This piece closes the base of a gripper's aluminium housing and draws heat from the motor driver inside. Coordinates start at the centre of the housing's base, z inward; mm.

- Recess in the base: 58.4 x 42.6, corners cut 8 and rounded 5.5, 3.2 deep; M2.5 threads on 50 x 24.
- An adapter plate may lie flat against the base, so nothing may stand out.
- Driver chip: 4.4 x 9.7, centred at (3, −14), its face at z 16.3 looking toward the base.
- A soft thermal pad, 4 x 8 x 3, goes between chip and cover. It should be squeezed by 0.75 and must stay in place while the cover goes on.
- The circuit board's underside is at z 17.4. The board hangs on spacers from the motor, so it and the chip stray by 0.6 in height.
- Plugs and wires hang down to z 3.8, everywhere at y above −7.7.
- The driver works for hours on end.
- 500 a year.

The chip sits 13 mm above the cover's plate, too far for a pad alone. A solid boss closes the distance, so the cover is milled from 6061-T6, which conducts heat well. A sheet cover would need a separate block and one more joint in the heat path.

The plate is 3 mm thick and 0.2 mm smaller than its recess, and lies 0.2 mm inside the base. Four countersunk screws keep their heads out of the adapter's way.

The boss is 8 x 12 mm and stands 12.35 mm above the plate, within the area free of wires. A nest 1.5 mm deep in its top holds the pad, with 0.5 mm to spare all round. From nest floor to chip is 2.25 mm, which squeezes the 3 mm pad by 0.75 mm. The boss's rim ends 0.75 mm short of the chip. Even if the chip strays by 0.6 mm either way, the pad keeps a squeeze of at least 0.15 mm and the rim stays at least 0.15 mm short, so only the soft pad presses on the chip.

The model, in FreeCAD:

```python
"""Bottom cover. z = 0 is its outer face, which lies 0.2 mm inside the housing's base."""

import math

import FreeCAD as App
import Part
from FreeCAD import Vector


def grid(dx, dy):
    """The four corners of a centred hole pattern."""
    return [(-dx / 2, -dy / 2), (dx / 2, -dy / 2), (dx / 2, dy / 2), (-dx / 2, dy / 2)]


def oblong(width, depth, radius, at=(0, 0)):
    """Corners (x, y, radius) of a rectangle, anticlockwise."""
    return [(at[0] + x, at[1] + y, radius) for x, y in grid(width, depth)]


def octagon(width, depth, cut, radius):
    """Corners (x, y, radius) of a rectangle with chamfered corners, anticlockwise."""
    x, y = width / 2, depth / 2
    half = [(cut - x, -y), (x - cut, -y), (x, cut - y), (x, y - cut)]
    return [(side * u, side * v, radius) for side in (1, -1) for u, v in half]


CLEARANCE = {2: 2.4, 2.5: 2.9, 3: 3.4, 4: 4.5}
HOUSING_H = 88
LEAD_IN = 0.3
POCKET_D = 42.6
BAY_R = 5.5
HEAD_H = 17
CHANNEL_DEPTH = 8.5
FLOOR_Z = HEAD_H - CHANNEL_DEPTH
GUIDE_H = 6
RACK_T = 4
TAIL_T = 4.5
BED_DEPTH = 1
DECK_T = 6
RAIL_Z = HOUSING_H + FLOOR_Z - TAIL_T - RACK_T - GUIDE_H
DECK_Z = RAIL_Z + BED_DEPTH
POCKET_H = DECK_Z - DECK_T
MOTOR_L = 48
MOTOR_REAR_Z = POCKET_H - MOTOR_L
BOARD_T = 1.6
SHORT_SPACER = 10
CONTROLLER_Z = MOTOR_REAR_Z - SHORT_SPACER - BOARD_T
DRIVER_H = 1.1
DRIVER_AT = (3, -14)
PAD_W, PAD_L, PAD_T, PAD_SQUEEZE = 4, 8, 3, 0.75  # motor, spacers and board stray by 0.6 in height
COVER_T, COVER_SINK, COVER_PLAY = 3, 0.2, 0.2
RECESS_W = 58.4
RECESS_CORNER = 8
COVER_OUTLINE = octagon(RECESS_W - COVER_PLAY, POCKET_D - COVER_PLAY, RECESS_CORNER, BAY_R)
COVER_SCREW_M = 2.5
COVER_SCREW_HEAD = 5.6
COVER_SCREWS = grid(50, 24)
NEST_DEPTH, NEST_OUTLINE = PAD_T / 2, oblong(PAD_W + 1, PAD_L + 1, 1.6, DRIVER_AT)
BOSS_OUTLINE = oblong(PAD_W + 4, PAD_L + 4, 2.6, DRIVER_AT)
BOSS_TOP = CONTROLLER_Z - DRIVER_H - (PAD_T - PAD_SQUEEZE) + NEST_DEPTH - COVER_SINK


def draw(corners, z=0):
    """A face at height z through corners (x, y, radius), each rounded by its radius."""
    points = [Vector(x, y, z) for x, y, _ in corners]
    arcs = []
    for i, (x, y, radius) in enumerate(corners):
        corner = points[i]
        back = (points[i - 1] - corner).normalize()
        ahead = (points[(i + 1) % len(points)] - corner).normalize()
        half = back.getAngle(ahead) / 2
        reach = radius / math.tan(half)
        inward = (back + ahead).normalize()
        middle = corner + inward * (radius / math.sin(half) - radius)
        arcs.append((corner + back * reach, middle, corner + ahead * reach))
    edges = []
    for i, (start, middle, end) in enumerate(arcs):
        edges.append(Part.Arc(start, middle, end).toShape())
        edges.append(Part.LineSegment(end, arcs[(i + 1) % len(arcs)][0]).toShape())
    return Part.Face(Part.Wire(edges))


cover = draw(COVER_OUTLINE).extrude(Vector(0, 0, COVER_T))
cover = cover.makeChamfer(LEAD_IN, [e for e in cover.Edges if e.CenterOfMass.z > COVER_T - 0.01])

# A boss takes the driver's heat, with a nest for the pad
boss = draw(BOSS_OUTLINE).extrude(Vector(0, 0, BOSS_TOP))
nest = draw(NEST_OUTLINE, BOSS_TOP - NEST_DEPTH).extrude(Vector(0, 0, NEST_DEPTH))
cover = cover.fuse(boss).removeSplitter().cut(nest)

hole_r, head_r = CLEARANCE[COVER_SCREW_M] / 2, COVER_SCREW_HEAD / 2
for x, y in COVER_SCREWS:
    cover = cover.cut(Part.makeCylinder(hole_r, COVER_T + 2, Vector(x, y, -1)))
    cover = cover.cut(Part.makeCone(head_r, hole_r, head_r - hole_r, Vector(x, y, 0)))

result = cover.removeSplitter()
Part.show(result)
```
